The mount holds a racing quadcopter's camera and keeps the craft off its antenna when it lands upside down. Datum: midway between the two front posts, on the lower plate; y forward, z up.

- Posts: 4.6 mm diameter at x = ±10.8, 20 mm high.
- The upper plate, 2 mm thick, lies on the posts and slides in from behind. It is open at the nose, 14.8 mm wide. Two M3 screws enter the posts from above.
- Camera: 14 mm square, M2 side screws at y = -4.6, z = 12.3, looking 45 degrees up. The lens is 11 mm wide and ends 10.4 mm ahead of the screws. It goes in from behind.
- Propeller tips pass 6.1 mm from the posts' axes.
- Upside down, the craft also rests on motor shafts at x = ±70.7, y = -105.9, z = 27. The antenna at y = -67, z = 33 must stay clear.
- Height limit z = 64.
- A crash puts 50 N on the top, 45 degrees down from one side.
- 200 a year.

One nylon print does both jobs. Powder printing needs no supports under the slanting hood and no mould.

Sleeves of 6.8 mm outside diameter slide over the posts and stay 2.7 mm from the propeller tips. They end 0.3 mm short of each plate, so that the plates clamp on the posts and not on the sleeves. Above, a 2 mm foot lies on the upper plate under the two screws; the plate slides in between foot and sleeves. As nylon creeps under a screw's head, these two are drawn only snug and held by threadlocker.

The camera's pocket has 0.3 mm of play a side. Two small pads take it up and are pared to fit. The hood ends 0.8 mm beyond the lens and shields it.

The fin rises to z = 52 and clears the antenna by about 6 mm on flat ground. It tapers from 7.6 to 3.3 mm in thickness, with gussets at its root. At the highest notch between its teeth, 35 N x 8 mm acts on about 5.5 x 4.4 mm, which gives about 16 MPa in bending. The bevelled rear edge and the 35 N that press down bring it to about 20 MPa. Foot and screws need a proof load.

The part in CadQuery (millimetres):

```python
"""Camera mount. The brief's datum lies at y = 35.2, z = 11 here."""

import math
import cadquery as cq

BOTTOM_T = 2
ARM_T = 6
MIDDLE_T = 3
STANDOFF_L = 20
TOP_T = 2
Z_ARM = BOTTOM_T
Z_MIDDLE = Z_ARM + ARM_T
Z_DECK = Z_MIDDLE + MIDDLE_T
Z_TOP = Z_DECK + STANDOFF_L
Z_ROOF = Z_TOP + TOP_T
POST_X = 10.8
POST_FRONT = 35.2
STANDOFF_D = 4.6
M3 = 3
PRINT_PLAY = 0.3  # what a printed size may stray: the plates clamp on the standoffs, never on the sleeves
SLEEVE_Z = (Z_DECK + PRINT_PLAY, Z_TOP - PRINT_PLAY)
CAMERA_TILT = 45
CAMERA_AT = (30.6, 23.3)  # y, z of the side screws
CAMERA_W = 14  # standard nano camera, M2 side screws
CAMERA_BODY = (-5, 2)  # along the lens axis, from the side screws
CAMERA_R = 1.5
CAMERA_PAD_R = 2.2  # the camera bears on two pads, which are pared to fit
HOOD_R = 6.9
HOOD_BORE = 11.6
HOOD_FRONT = 11.2
HOOD_FLARE = 0.5
CHIN = (7.8, 1.8, 1.6)  # below the lens axis, radius, thickness
CHIN_BLEND = (5.1, 10, -3.5)  # hollow between hood and chin
CHEEK_X = 9.2
CHEEK_SEAT = 8.4  # the camera screw's head bears here
CHEEK = [(POST_FRONT, SLEEVE_Z[0]), (27, SLEEVE_Z[0]), (22, SLEEVE_Z[1]), (POST_FRONT, SLEEVE_Z[1])]
PROW = [(SLEEVE_Z[0], 36.8, 36.9, 37.2), (24, 37.8, 39.6, 42.6), (SLEEVE_Z[1], 37.8, 39.6, 42.6)]  # z, then y at the cheek, half way and at the keel
KEEL = [(36, SLEEVE_Z[0]), (38, SLEEVE_Z[0]), (45, 22.8), (45.2, 24.4), (42, 25)]
KEEL_W = 2.6
SLEEVE_R = 3.4
SLEEVE_BORE = STANDOFF_D + 0.4
SCALLOP = (24.2, 20.8, 10)  # y, z, radius of the window in each sleeve
FOOT_T = 2
FOOT_OUTLINE = [(3.7, 7.6, 1), (POST_X, POST_FRONT, 3.2), (0, 47, -11)]
GUSSET_LOW = [(4.2, 6.9), (11.5, 28.4), (3.5, 33.4)]  # x, y on the foot
GUSSET_HIGH = [(3.1, 10.8), (2.9, 24.3), (2.8, 25.3)]  # x, y where it runs into the fin
GUSSET_TOP = (38.7, 10)  # z at y = 0, and the angle at which it rises
FIN_NOSE = (34, 35.4)
FIN_TOOTH = (23.7, 49.7)  # tip of the first tooth
FIN_PITCH = (-5.3, 4.6)
FIN_NOTCH = (-1.1, -3.3)
FIN_TEETH = 4
FIN_BACK = [(6.4, 61.5), (6.6, 52), (10.7, 41)]
FIN_BEVEL = (0.7, 1.3, 1.6)  # on both sides of the rear edge, at each of those points
FIN_T = (7.6, 3.3)  # at the root and at the tip
FIN_SEAM = (0.53, 0.3, 41)  # slope, radius and lower end of the line that runs down from each notch
SIDE = "YZ"  # sketches in (y, z)
CAMERA_PLANE = cq.Plane(
    origin=(0, *CAMERA_AT),
    xDir=(1, 0, 0),
    normal=(0, math.cos(math.radians(CAMERA_TILT)), math.sin(math.radians(CAMERA_TILT))),
)
FRONT_POSTS = [(POST_X, POST_FRONT), (-POST_X, POST_FRONT)]


def both_sides(half):
    """An outline's right half, from rear to front, followed by its mirror image."""
    return half + [(-x, *rest) for x, *rest in half[::-1] if x]


def across_lens(offset):
    """A workplane square to the lens axis, at a distance from the side screws."""
    return cq.Workplane(CAMERA_PLANE).workplane(offset=offset)


def band(workplane, circles):
    """The outline of a band pulled anticlockwise round circles (x, y, radius): arcs joined by tangents."""
    leaves = []
    for (x0, y0, r0), (x1, y1, r1) in zip(circles, circles[1:] + circles[:1]):
        leaves.append(math.atan2(y1 - y0, x1 - x0) - math.acos((r0 - r1) / math.hypot(x1 - x0, y1 - y0)))
    rim = lambda c, angle: (c[0] + c[2] * math.cos(angle), c[1] + c[2] * math.sin(angle))
    outline = workplane.moveTo(*rim(circles[0], leaves[-1]))
    for k, circle in enumerate(circles):
        way = math.copysign(1, circle[2])
        sweep = way * ((way * (leaves[k] - leaves[k - 1])) % math.tau)
        if k:
            outline = outline.lineTo(*rim(circle, leaves[k - 1]))
        outline = outline.threePointArc(rim(circle, leaves[k - 1] + sweep / 2), rim(circle, leaves[k]))
    return outline.close()


def fin_teeth():
    """Tip and notch of each tooth, from the front."""
    tips = [(FIN_TOOTH[0] + k * FIN_PITCH[0], FIN_TOOTH[1] + k * FIN_PITCH[1]) for k in range(FIN_TEETH)]
    return tips, [(y + FIN_NOTCH[0], z + FIN_NOTCH[1]) for y, z in tips[:-1]]


def fin_blade():
    tips, notches = fin_teeth()
    top = tips[-1][1]
    half = lambda z: (FIN_T[0] + (FIN_T[1] - FIN_T[0]) * (z - Z_ROOF) / (top - Z_ROOF)) / 2
    edge = [p for pair in zip(tips, notches) for p in pair] + tips[-1:]
    at_tip = lambda e: any(math.dist((e.Center().y, e.Center().z), tip) < 0.01 for tip in tips)
    blade = (
        cq.Workplane(SIDE)
        .polyline([(FIN_NOSE[0], Z_ROOF), FIN_NOSE, *edge, *FIN_BACK, (FIN_BACK[-1][0], Z_ROOF)])
        .close()
        .extrude(FIN_T[0], both=True)
        .edges("|X")
        .filter(at_tip)
        .fillet(0.4)
    )
    taper = (
        cq.Workplane("XZ")
        .polyline(both_sides([(half(Z_ROOF), Z_ROOF), (half(top), top)]))
        .close()
        .extrude(POST_FRONT, both=True)
    )
    blade = blade.intersect(taper)
    for hand in (1, -1):
        sections = []
        for (y, z), bevel in zip([(FIN_BACK[0][0] + 0.6, top), *FIN_BACK], (FIN_BEVEL[0] + 0.3, *FIN_BEVEL)):
            corners = [(hand * (half(z) + dx), y + dy, z) for dx, dy in ((-bevel - 1, -1), (1, -1), (1, bevel + 1))]
            sections.append(cq.Wire.makePolygon(corners[::hand], close=True))
        blade = blade.cut(cq.Solid.makeLoft(sections, True))
    slope, radius, low = FIN_SEAM
    for y, z in notches:
        for hand in (1, -1):
            start = cq.Vector(hand * (half(z) + 0.1), y, z)
            end = cq.Vector(hand * (half(low) + 0.1), y + slope * (z - low), low)
            run = end - start
            blade = blade.cut(cq.Solid.makeCylinder(radius, run.Length, start - run.normalized() * 0.5, run))
    return blade


def fin_gusset():
    low = [(x, y, Z_ROOF + FOOT_T) for x, y in both_sides(GUSSET_LOW)]
    high = [(x, y, GUSSET_TOP[0] + y * math.tan(math.radians(GUSSET_TOP[1]))) for x, y in both_sides(GUSSET_HIGH)]
    return cq.Solid.makeLoft([cq.Wire.makePolygon(low, close=True), cq.Wire.makePolygon(high, close=True)], True)


drop, chin_r, chin_t = CHIN
pocket = CAMERA_W / 2 + PRINT_PLAY

# Prow and keel, cut back to the hood's face
prow = [
    cq.Wire.makePolygon(
        both_sides([
            (CHEEK_X - 0.2, POST_FRONT - 0.7, z),
            (CHEEK_X - 0.2, cheek, z),
            (4, between, z),
            (KEEL_W / 2 - 0.2, keel, z),
        ]),
        close=True,
    )
    for z, cheek, between, keel in PROW
]
mount = (
    cq.Workplane(obj=cq.Solid.makeLoft(prow, True))
    .union(cq.Workplane(SIDE).polyline(KEEL).close().extrude(KEEL_W / 2, both=True))
    .cut(across_lens(HOOD_FRONT - 0.3).rect(100, 100).extrude(50))
)

# Cheeks and sleeves
mount = mount.union(cq.Workplane(SIDE).polyline(CHEEK).close().extrude(CHEEK_X, both=True))
sleeves = cq.Workplane("XY", origin=(0, 0, SLEEVE_Z[0])).pushPoints(FRONT_POSTS)
mount = mount.union(sleeves.circle(SLEEVE_R).extrude(SLEEVE_Z[1] - SLEEVE_Z[0]))

# Hood and chin
mount = mount.union(across_lens(CAMERA_BODY[1]).circle(HOOD_R).extrude(HOOD_FRONT - CAMERA_BODY[1] - chin_t / 2))
chin_outline = both_sides([(0, 0, HOOD_R + 0.2), CHIN_BLEND, (0, drop, chin_r)])
mount = mount.union(band(across_lens(HOOD_FRONT - chin_t), chin_outline).extrude(chin_t))

# Fin: the top plate slides in between its foot and the sleeves
mount = (
    mount.union(band(cq.Workplane("XY", origin=(0, 0, Z_ROOF)), both_sides(FOOT_OUTLINE)).extrude(FOOT_T))
    .union(fin_gusset())
    .union(fin_blade())
)

# Room for the camera, which goes in from behind
camera = cq.Sketch().rect(2 * pocket, 2 * pocket).vertices().fillet(CAMERA_R)
mount = mount.cut(across_lens(CAMERA_BODY[1] + PRINT_PLAY).placeSketch(camera).extrude(-STANDOFF_L))
mount = mount.cut(
    cq.Workplane(SIDE)
    .polyline([
        (0, Z_DECK),
        (POST_FRONT - 0.7, Z_DECK),
        (POST_FRONT - 0.7, CAMERA_AT[1] - 5),
        (CHEEK[1][0], Z_TOP),
        (0, Z_TOP),
    ])
    .close()
    .extrude(pocket, both=True)
)
flare = cq.Solid.makeCone(
    HOOD_BORE / 2,
    HOOD_BORE / 2 + HOOD_FLARE,
    2 * HOOD_FLARE,
    CAMERA_PLANE.toWorldCoords((0, 0, HOOD_FRONT - 2 * HOOD_FLARE)),
    CAMERA_PLANE.zDir,
)
mount = (
    mount.cut(across_lens(0).circle(HOOD_BORE / 2).extrude(2 * HOOD_FRONT))
    .cut(flare)
    .cut(across_lens(HOOD_FRONT).circle(HOOD_BORE / 2 + HOOD_FLARE).extrude(HOOD_FRONT))
)
for hand in (1, -1):
    pad = cq.Solid.makeCone(
        CAMERA_PAD_R,
        CAMERA_PAD_R + 0.8,
        PRINT_PLAY + 0.1,
        cq.Vector(hand * CAMERA_W / 2, *CAMERA_AT),
        cq.Vector(hand, 0, 0),
    )
    mount = (
        mount.union(pad)
        .cut(cq.Workplane(SIDE, origin=(0, *CAMERA_AT)).circle(1.15).extrude(hand * 2 * CHEEK_X))
        .cut(cq.Workplane(SIDE, origin=(hand * CHEEK_SEAT, *CAMERA_AT)).circle(2.2).extrude(hand * CHEEK_X))
        .cut(cq.Workplane(SIDE, origin=(hand * CHEEK_X, *SCALLOP[:2])).circle(SCALLOP[2]).extrude(hand * CHEEK_X))
    )
for x, y in FRONT_POSTS:
    mount = (
        mount.cut(cq.Workplane("XY", origin=(x, y, SLEEVE_Z[0])).circle(SLEEVE_BORE / 2).extrude(STANDOFF_L))
        .cut(cq.Solid.makeCone(SLEEVE_BORE / 2 + 0.3, SLEEVE_BORE / 2, 0.3, cq.Vector(x, y, SLEEVE_Z[0])))
        .cut(cq.Workplane("XY", origin=(x, y, Z_ROOF)).circle(M3 / 2 + PRINT_PLAY).extrude(FOOT_T))
    )

result = mount
```
